Design the insulating carrier for a row of four screw terminals on a control transformer. One design serves the mains row and the 24 V row.

Datum: coil axis, x across, y outward; z = 0 on the coil former's front flange.

- Flange: 1.2 mm thick at four holes, 2.6 (across) × 2.25 mm, at x ±31, y 27.25 and 39.25. Behind it the coil reaches x ±28.2.
- M3.5 inserts: 4.8 mm body, 6.4 × 0.6 mm collar, at x ±7.9 and ±23.7, y 38.8.
- Brass terminals on the collars: 6 × 0.8 mm, tang at y 34, tail folded down by y 44.6.
- Screws: 0.8 N·m; opened 2.4 mm, their 2.5 mm heads stay behind z 15.2.
- A flat link may join the middle terminals.
- Leads through the flange: four 1.3 mm sleeves within x ±10, y 21.8 to 28, or two of 2.5 mm at x ±13.5, beyond y 28; soldered from the outer edge.
- Lead guides on the mains row's flange: 3 mm high, x 1.4 to 15.8 on both sides, y 24.9 to 31.8.
- 95 °C, flame-retardant.
- 100,000 a year.

A screw at 0.8 N·m pulls about 0.8 / (0.2 × 0.0035) = 1,140 N, and warm plastic under that load would creep. Each insert's collar therefore rests on a pad and carries the terminal, which keeps plastic out of the clamp. The block itself can then be injection moulded in flame-retardant PA6-GF30.

- **Height:** the pads stand at z 8.7. Collar, terminal, opening and head add 6.3 mm, so the open heads reach 15.0, 0.2 mm inside the limit.
- **Leads:** two pockets behind the deck are open at the outer edge for soldering. A 20 × 3 mm arch in the inner wall admits the four thin sleeves.
- **Fixing:** four 2 mm pegs are heat-staked to 3.5 mm heads, 1 mm clear of the coil. Screw torque puts about 0.8 / (4 × 0.031) = 6.5 N on each.
- **Link:** the centre rib is 0.9 mm high and stays 0.8 mm below a flat link.
- **Mould:** pockets, holes and tang slots all lie along one pull, so two halves need no slides.

The part in build123d (millimetres):

```python
"""Terminal block."""

from math import radians, tan
from build123d import *

BOBBIN_DRAFT = 0.5
SLOPE = tan(radians(BOBBIN_DRAFT))
FLANGE_T = 1.5
EAR_W = 68
EAR_TO = 45
PORT_W = 20
PORT_TO = 28
BLOCK_W, BLOCK_FROM, BLOCK_R, BLOCK_DRAFT = 65.6, 21.5, 4, 1
BLOCK_H, BLOCK_Y = EAR_TO - BLOCK_FROM, (EAR_TO + BLOCK_FROM) / 2
WALL, END_WALL, HOLLOW, EDGE_R = 2.4, 3, 6, 0.6
DECK_Z = HOLLOW + WALL
STEP_TO, STEP_H, STEP_R, STEP_GAP = 33, 2, 2, 6.6
RIB_W, RIB_H = 3.6, 0.9  # the 480 V link passes over it
LUG_Y = 29
LUG_SECTIONS = [(2, 2, 0.5), (HOLLOW, 4.2, 0.7), (DECK_Z + STEP_H / 2, 4, 0.6)]  # z, width, and how far it stands out
POLES, POLE_PITCH, POLE_Y = 4, 15.8, 38.8
POLE_X = [(k - (POLES - 1) / 2) * POLE_PITCH for k in range(POLES)]
PAD_D, PAD_H = 8.4, 0.3
ARCH_H = 3  # the inner wall bridges the leads where they bend out of the port
NOTCH_W, NOTCH_DEPTH, NOTCH_SHIFT, NOTCH_FLARE, NOTCH_R = 7, 3.2, 1.4, 1.6, 1.5
PEG_D, PEG_X, PEG_Y, PEG_HEAD_D, PEG_HEAD_H = 2, 62, 12, 3.5, 1  # heat stakes
PLAY = 0.25
INSERT_D = 4.8
INSERT_L = 5
COLLAR_T = 0.6
BOSS_L = INSERT_L - COLLAR_T
TERMINAL_W, TERMINAL_T, BEND_R = 6, 0.8, 0.8
TANG_BEND_Y = 3.6
staked = True

poles = [(x, POLE_Y) for x in POLE_X]
pocket_w = (BLOCK_W - WALL) / 2 - END_WALL
grip = FLANGE_T - PEG_X / 2 * SLOPE
with BuildPart() as block:
    # Walls round two pockets for the leads, open at the outer edge
    with BuildSketch(Plane.XY.offset(HOLLOW)) as outline, Locations((0, BLOCK_Y)):
        RectangleRounded(BLOCK_W, BLOCK_H, BLOCK_R)
    extrude(amount=-HOLLOW, taper=BLOCK_DRAFT)
    with BuildSketch(), Locations((0, BLOCK_Y + WALL)), GridLocations(pocket_w + WALL, 0, 2, 1):
        RectangleRounded(pocket_w, BLOCK_H, BLOCK_R - WALL)
    extrude(amount=HOLLOW, taper=BLOCK_DRAFT, mode=Mode.SUBTRACT)
    with Locations((0, BLOCK_FROM)):
        Box(PORT_W, 2 * (PORT_TO - BLOCK_FROM), 2 * ARCH_H, mode=Mode.SUBTRACT)
    # Deck, notched at each terminal
    with BuildSketch(Plane.XY.offset(HOLLOW)) as deck:
        Rectangle(2 * BLOCK_W, 2 * EAR_TO)
        with Locations([(x + NOTCH_SHIFT, EAR_TO) for x in POLE_X]):
            floor, mouth = NOTCH_W / 2, NOTCH_W / 2 + NOTCH_FLARE
            Polygon((-mouth, 0), (-floor, -NOTCH_DEPTH), (floor, -NOTCH_DEPTH), (mouth, 0), align=None, mode=Mode.SUBTRACT)
        fillet(deck.vertices(), NOTCH_R)
        add(outline.sketch_local, mode=Mode.INTERSECT)
    extrude(amount=WALL)
    fillet(block.edges().group_by(Axis.Z)[-1], EDGE_R)
    # Raised step on each side of the rib, cored from behind
    with BuildSketch(Plane.XY.offset(HOLLOW)) as step:
        add(outline.sketch_local)
        Rectangle(EAR_W, 2 * STEP_TO, mode=Mode.INTERSECT)
        fillet(step.vertices().group_by(Axis.Y)[-1], STEP_R)
        Rectangle(STEP_GAP, 2 * EAR_TO, mode=Mode.SUBTRACT)
    extrude(amount=WALL + STEP_H, taper=BLOCK_DRAFT)
    fillet(block.edges().group_by(Axis.Z)[-1], EDGE_R)
    with BuildSketch(Plane.XY.offset(HOLLOW)), Locations((0, (BLOCK_FROM + STEP_TO) / 2)):
        with GridLocations((BLOCK_W + STEP_GAP) / 2 - WALL / 2, 0, 2, 1):
            RectangleRounded((BLOCK_W - STEP_GAP) / 2 - 2 * END_WALL, STEP_TO - BLOCK_FROM - 2 * END_WALL, BLOCK_R - WALL)
    extrude(amount=STEP_H, taper=BLOCK_DRAFT, mode=Mode.SUBTRACT)
    # Centre rib
    with BuildSketch(Plane.XY.offset(DECK_Z + RIB_H - RIB_W / 2)), Locations((0, BLOCK_Y)):
        SlotOverall(BLOCK_H - 2 * EDGE_R, RIB_W, rotation=90)
        split(bisect_by=Plane.YZ)
    revolve(axis=Axis((0, 0, DECK_Z + RIB_H - RIB_W / 2), (0, -1, 0)), revolution_arc=180)
    # Wedge lug on each end
    for side in (-1, 1):
        for z, width, out in LUG_SECTIONS:
            with BuildSketch(Plane.XY.offset(z)), Locations((side * BLOCK_W / 2, LUG_Y)):
                Rectangle(2 * out, width)
        loft(ruled=True)
    # Pads run through the deck as bosses, each with a hole for the insert and a slot for the terminal's tang
    hanging = (Align.CENTER, Align.CENTER, Align.MAX)
    with Locations((0, 0, DECK_Z + PAD_H)), Locations(poles):
        Cylinder(PAD_D / 2, BOSS_L, align=hanging)
        Cylinder(INSERT_D / 2, BOSS_L, align=hanging, mode=Mode.SUBTRACT)
        with Locations((0, -TANG_BEND_Y - BEND_R - TERMINAL_T / 2)):
            Box(TERMINAL_W + PLAY, TERMINAL_T + PLAY, BOSS_L, align=hanging, mode=Mode.SUBTRACT)
    # Pegs, headed behind the flange, beside the finished coil
    with Locations((0, BLOCK_Y)), GridLocations(PEG_X, PEG_Y, 2, 2):
        Cylinder(PEG_D / 2, grip, align=hanging)
        with Locations((0, 0, -grip)):
            across = PEG_HEAD_D if staked else PEG_D
            Cylinder(across / 2, PEG_HEAD_H * (PEG_HEAD_D / across) ** 2, align=hanging)

result = block.part
```
